- Keeps apart two neighbouring coils of different phases that share one stator slot. Supply is 200 V from a switching drive.
- Radii are from the shaft axis, on the slot's centre line.
- The coils leave a parallel lane 3.2 wide between them.
- The lane is closed at radius 52.5 by a slot wedge, and at radius 70.4 by the slot's insulation.
- The core is 115 long. The coils' flanks run straight for 5.5 mm beyond each end, then curve away from each other.
- It goes in endways after winding, when coils and wedge are already there. Resin then fills the slot.
- Up to 130 °C at the winding.
- 36,000 needed a year.

The lane has to be free during winding and insulated afterwards, so the piece must slide in from the end. A folded polyester strip does this: it is bought as a formed profile and only cut to length, without a mould.

The U is 3.2 mm wide outside, so one 0.5 mm leg lies against each coil. Two layers of PET and the resin between them then separate the phases. A solid 3.2 mm bar would also fill the lane, but leave resin no passage down the slot.

The fold faces the slot's root and ends at radius 70.1, about 0.2 mm clear of the insulation at the nearest point. The open legs end at the wedge.

At 135 mm it stands 10 mm out of the core at each end, past the point where the coils begin to curve apart.

CAD program (build123d, mm):

```python
"""Phase separator."""

from build123d import *

SHEET = 0.5
SHEETS = 230
STACK_L = SHEET * SHEETS
TOOTH_ROOT = 68.5
TIP_ROOT = 51
LINER_T, WEDGE_T = 0.5, 1
NEEDLE_LANE = 3.2  # stays free between the two coils of a slot, for a winding needle 2.6 wide
SEPARATOR_L = STACK_L + 20  # runs on between the coils' ends
WEDGE_OUT = TIP_ROOT + LINER_T + WEDGE_T

with BuildPart() as p:
    with BuildSketch(), Locations((WEDGE_OUT, 0)):
        SlotCenterToCenter(2 * (TOOTH_ROOT - WEDGE_OUT), NEEDLE_LANE)
        SlotCenterToCenter(2 * (TOOTH_ROOT - WEDGE_OUT), NEEDLE_LANE - 2 * LINER_T, mode=Mode.SUBTRACT)
        Rectangle(TOOTH_ROOT, NEEDLE_LANE, align=(Align.MIN, Align.CENTER), mode=Mode.INTERSECT)
    extrude(amount=SEPARATOR_L)

result = p.part
```
